Three air spaces cross the joint between a metal body and a plastic ejector housing, and this gasket keeps them apart and airtight.
- The body's face is flat. The housing has a recess 0.75 mm deep and 13.9 mm wide, from 6.05 to 54.45 mm above the base, with 2.45 mm corners.
- The openings are 11 mm wide, at heights 7.5–16.5 (exhaust), 26–38 and 41–53 mm (suction). All must stay clear.
- Suction falls to -90 kPa beside exhaust at atmosphere; a release fault can reach 0.25 MPa outward.
- Only three M2.5 screws, beyond the gasket's ends, close the joint, so the squeezing force must stay low.
- Dry air, 5 to 50 °C.
- 30,000 a year.

A flat sheet over this area would take too much force to squeeze, so I mould a narrow bead round each opening. NBR suits dry air at these temperatures.

The bead is 1 mm high in a 0.75 mm recess, a squeeze of a quarter. Its sides lean 15 degrees. Along the long edges it is 1.3 mm wide on the body's face and 0.8 mm at the crest, so it yields easily and has room to bulge. The outline is 0.15 mm clear of the recess all round.

Between exhaust and the lower suction opening lie 9.5 mm. Solid rubber there would be the stiffest spot in the joint, so a fourth window splits it into two cross-bars. All windows flare toward the crest, which also lets the part leave a simple two-part mould.

CAD program (CadQuery, mm):

```python
"""Housing gasket."""

import cadquery as cq

GASKET_T = 1
LAND = 1.3
BEAD = 15
MOUTH_W, FIRST_MOUTH, SECOND_MOUTH, EXHAUST_MOUTH = 11, (41, 53), (26, 38), (7.5, 16.5)


def grown(ends, by):
    return ends[0] - by, ends[1] + by


def pad(plane, start, width, v, r, taper):
    """Extrudes a rounded rectangle, v being its ends in z; it narrows toward its end."""
    outline = cq.Sketch().rect(v[1] - v[0], width).vertices().fillet(r)
    if plane == "YZ":
        outline = cq.Sketch().rect(width, v[1] - v[0]).vertices().fillet(r)
    return (
        cq.Workplane(plane, origin=(start, 0, sum(v) / 2))
        .placeSketch(outline)
        .extrude(GASKET_T, taper=taper)
    )


gasket = pad(
    "YZ", 0, MOUTH_W + 2 * LAND, grown((EXHAUST_MOUTH[0], FIRST_MOUTH[1]), LAND), 1 + LAND, BEAD
)
for mouth in (FIRST_MOUTH, SECOND_MOUTH, EXHAUST_MOUTH, (EXHAUST_MOUTH[1] + 2.5, SECOND_MOUTH[0] - 2.5)):
    gasket = gasket.cut(pad("ZY", GASKET_T, MOUTH_W + 0.5, grown(mouth, 0.25), 1.2, BEAD))

result = gasket
```
